Closes the lower end of a patio table's leg, stands on the paving and houses a levelling glide.

- Datum: centre of the leg's end; z up.
- Leg: aluminium tube, 80 x 20 outside, 77 x 17 bore, open at z = 0. The floor is at z = -8.
- Glide, bought: disc 30 across and 5 thick, hub 12 across and 1.5 high, M6 stud 20 long. Screwed home, its hub meets z = 0 and the table stands on this part instead. The owner turns the disc with his fingers.
- Its thread is a knurled brass insert, 9 across and 10 long, from z = 0 upwards.
- Load: 300 N, through the floor face or up the stud. It must stay in the leg when the table is lifted.
- Rain inside the leg must get out, also on a flat floor.
- Sun and frost; 40,000 a year.

UV-stabilised PA6, injection moulded round the insert, gives the springy grip and the detail in one shot.

Below the leg are two soles with a 25 mm notch between them. A 32 mm round pocket clears the glide by about 1 mm, and the disc's rim stands 5 mm out on both sides for the fingers.

Two plugs reach 18 mm into the tube. Thin ribs centre them with a light press, and barbs standing 0.3 mm a side beyond the bore hold them in. The mould needs two slides to free the barbs.

The insert sits in a 15 mm boss under a 3 mm thick shoulder. With a 6.4 mm hole for the stud, the shoulder has 31 mm² to bear on, so 300 N gives about 10 MPa.

The plugs are cored from above, leaving soles 2.5 mm thick, to keep the walls even. A 4 mm hole drains each one into a groove 1 mm deep, which a flat floor can't shut. Draft is 0.5 to 1°.

The part in FreeCAD (millimetres):

```python
"""Foot cap. The leg's end sits on z = 0: two soles below, two barbed plugs and the glide's boss above."""

import math

import FreeCAD as App
import Part
from FreeCAD import Vector

TUBE_W, TUBE_T = 80, 20
TUBE_WALL = 1.5
EDGE_R = 1  # upright corners of the soles, to match the tube's
INSERT_D, INSERT_L = 9, 10  # brass insert, moulded in
DRAIN_D = 4
FOOT_H, NOTCH_W = 8, 25
POCKET_D = 32  # round the glide; it opens in both faces as the notch
GROOVE_W, GROOVE_H = 6, 1  # in each sole, so that the floor can't shut its drain
DRAFT = 1  # degrees on the foot cap
PLUG_H, PLUG_PLAY, PLUG_WALL, SOLE_T = 18, 0.4, 1.6, 2.5
RIB_W, RIB_H, RIB_LAND, RIB_LEAD, RIB_GRIP, RIB_PITCH = 1.2, 16, 2.5, 1, 0.1, 16  # centring ribs
BARB_W, BARB_H, BARB_LAND, BARB_ZS = 8, 3, 0.5, (9, 14)
BARB_GRIP = 0.3  # a side, beyond the tube's bore; fitting bends the plug's wall in by so much
BOSS_D, BOSS_H, STUD_HOLE = 15, 13, 6.4
BLOCK_L = (TUBE_W - NOTCH_W) / 2
BLOCK_X = (TUBE_W + NOTCH_W) / 4
UP = Vector(0, 0, 1)


def inset(height, draft=DRAFT):
    """How far a drafted wall leans in over a height."""
    return abs(height) * math.tan(math.radians(draft))


def rounded_rect(length, width, radius, z):
    x, y = length / 2 - radius, width / 2 - radius
    corners = [Vector(x, y, z), Vector(-x, y, z), Vector(-x, -y, z), Vector(x, -y, z)]
    if radius == 0:
        return Part.makePolygon(corners + corners[:1])
    arcs = [
        Part.makeCircle(radius, corner, UP, 90 * i, 90 * (i + 1))
        for i, corner in enumerate(corners)
    ]
    edges = []
    for arc, following in zip(arcs, arcs[1:] + arcs[:1]):
        start = arc.valueAt(arc.LastParameter)
        end = following.valueAt(following.FirstParameter)
        edges += [arc, Part.makeLine(start, end)]
    return Part.Wire(edges)


def drafted_block(length, width, radius, z, height, draft=DRAFT):
    """A block that narrows from z to z + height; a negative height goes down."""
    d = inset(height, draft)
    base = rounded_rect(length, width, radius, z)
    end = rounded_rect(length - 2 * d, width - 2 * d, max(radius - d, 0), z + height)
    return Part.makeLoft([base, end], True, True)


def drafted_disc(diameter, z, height):
    radius = diameter / 2
    return Part.makeCone(radius, radius - inset(height), height, Vector(0, 0, z))


def centring_rib(span):
    """A blade along y whose crest meets the tube: a short upright land, then draft and a lead-in."""
    land = Part.makeBox(RIB_W, span, RIB_LAND, Vector(-RIB_W / 2, -span / 2, 0))
    blade = drafted_block(RIB_W, span, 0, RIB_LAND, RIB_H - RIB_LAND, DRAFT / 2)
    crest_ends = [
        e for e in blade.Edges if e.BoundBox.ZMin > RIB_H - 0.01 and e.BoundBox.YLength < 0.01
    ]
    return land.fuse(blade.makeChamfer(RIB_LEAD, crest_ends))


def boss_outline(z):
    """Boss and web at height z. Draft rounds the inner corners about their points at z = 0."""
    d = inset(z)
    radius, half_web = BOSS_D / 2, SOLE_T / 2
    x = math.sqrt(radius**2 - half_web**2)
    a = math.degrees(math.asin(half_web / radius))
    end, y = BLOCK_X - d, half_web - d
    right = Part.makePolygon(
        [Vector(x, -y, z), Vector(end, -y, z), Vector(end, y, z), Vector(x, y, z)]
    )
    left = Part.makePolygon(
        [Vector(-x, y, z), Vector(-end, y, z), Vector(-end, -y, z), Vector(-x, -y, z)]
    )
    return Part.Wire(
        right.Edges
        + [
            Part.makeCircle(d, Vector(x, half_web, z), UP, 180 + a, 270),
            Part.makeCircle(radius - d, Vector(0, 0, z), UP, a, 180 - a),
            Part.makeCircle(d, Vector(-x, half_web, z), UP, 270, 360 - a),
        ]
        + left.Edges
        + [
            Part.makeCircle(d, Vector(-x, -half_web, z), UP, a, 90),
            Part.makeCircle(radius - d, Vector(0, 0, z), UP, 180 + a, 360 - a),
            Part.makeCircle(d, Vector(x, -half_web, z), UP, 90, 180 - a),
        ]
    )


def groove_outline(width, z):
    r = width / 2
    return Part.Wire(
        [
            Part.makeCircle(r, Vector(BLOCK_X, 0, z), UP, 270, 450),
            Part.makeLine(Vector(BLOCK_X, r, z), Vector(-BLOCK_X, r, z)),
            Part.makeCircle(r, Vector(-BLOCK_X, 0, z), UP, 90, 270),
            Part.makeLine(Vector(-BLOCK_X, -r, z), Vector(BLOCK_X, -r, z)),
        ]
    )


bore_w, bore_t = TUBE_W - 2 * TUBE_WALL, TUBE_T - 2 * TUBE_WALL
plug_l, plug_t = BLOCK_L - 2 * (TUBE_WALL + PLUG_PLAY), bore_t - 2 * PLUG_PLAY
halves = [Vector(-BLOCK_X, 0, 0), Vector(BLOCK_X, 0, 0)]

sole = drafted_block(BLOCK_L, TUBE_T, EDGE_R, 0, -FOOT_H)
parts = [sole.translated(pos) for pos in halves]

# plugs
plug = drafted_block(plug_l, plug_t, PLUG_WALL, 0, PLUG_H, DRAFT / 2)
parts += [plug.translated(pos) for pos in halves]

# deck over the notch
parts.append(drafted_block(2 * BLOCK_X, plug_t - PLUG_WALL, 0, 0, SOLE_T))

# boss and its stiffening web, which stands on the deck
parts.append(drafted_disc(BOSS_D, 0, SOLE_T))
parts.append(Part.makeLoft([boss_outline(SOLE_T), boss_outline(BOSS_H)], True, True))

side_rib = centring_rib(bore_t + RIB_GRIP)
end_rib = centring_rib(plug_l / 2).rotated(Vector(0, 0, 0), UP, 90)
end_x = (bore_w + RIB_GRIP - plug_l / 2) / 2
tip, root = bore_t / 2 + BARB_GRIP, plug_t / 2 - PLUG_PLAY
barb_profile = [
    (-tip, 0),
    (tip, 0),
    (tip, BARB_LAND),
    (root, BARB_H),
    (-root, BARB_H),
    (-tip, BARB_LAND),
]
barb_points = [Vector(-BARB_W / 2, y, z) for y, z in barb_profile]
barb = Part.Face(Part.makePolygon(barb_points + barb_points[:1])).extrude(Vector(BARB_W, 0, 0))
for side in (-1, 1):
    x = side * BLOCK_X
    for dx in (-RIB_PITCH / 2, RIB_PITCH / 2):  # on the plugs' sides
        parts.append(side_rib.translated(Vector(x + dx, 0, 0)))
    parts.append(end_rib.translated(Vector(side * end_x, 0, 0)))  # on their outer ends
    for z in BARB_ZS:  # barbs between the ribs
        parts.append(barb.translated(Vector(x, 0, z)))

cap = parts[0].multiFuse(parts[1:]).removeSplitter()

# cored from above
core = drafted_block(
    plug_l - 2 * PLUG_WALL,
    plug_t - 2 * PLUG_WALL,
    PLUG_WALL / 2,
    PLUG_H,
    SOLE_T - PLUG_H - FOOT_H,
    DRAFT / 2,
)
floor_edges = [e for e in core.Edges if e.BoundBox.ZMax < SOLE_T - FOOT_H + 0.01]
core = core.makeFillet(PLUG_WALL / 4, floor_edges)
for pos in halves:
    cap = cap.cut(core.translated(pos))

# wall and roof of the glide's pocket
pocket_wall = drafted_disc(POCKET_D + 2 * SOLE_T, SOLE_T - FOOT_H, FOOT_H).common(
    drafted_block(2 * BLOCK_X, plug_t - PLUG_WALL, 0, SOLE_T - FOOT_H, FOOT_H)
)
cap = cap.fuse(pocket_wall).removeSplitter()

cap = cap.cut(drafted_disc(POCKET_D, -FOOT_H, FOOT_H))
groove = Part.makeLoft(
    [
        groove_outline(GROOVE_W, -FOOT_H),
        groove_outline(GROOVE_W - 2 * inset(GROOVE_H), GROOVE_H - FOOT_H),
    ],
    True,
    True,
)
cap = cap.cut(groove)
for pos in halves:
    cap = cap.cut(Part.makeCylinder(DRAIN_D / 2, FOOT_H, pos - Vector(0, 0, FOOT_H)))
cap = cap.cut(Part.makeCylinder(INSERT_D / 2, INSERT_L))

# room for the stud
stud_l = BOSS_H - INSERT_L
stud_room = Part.makeCone(
    STUD_HOLE / 2,
    STUD_HOLE / 2 - inset(stud_l),
    stud_l,
    Vector(0, 0, BOSS_H),
    Vector(0, 0, -1),
)
result = cap.cut(stud_room).removeSplitter()
Part.show(result)
```
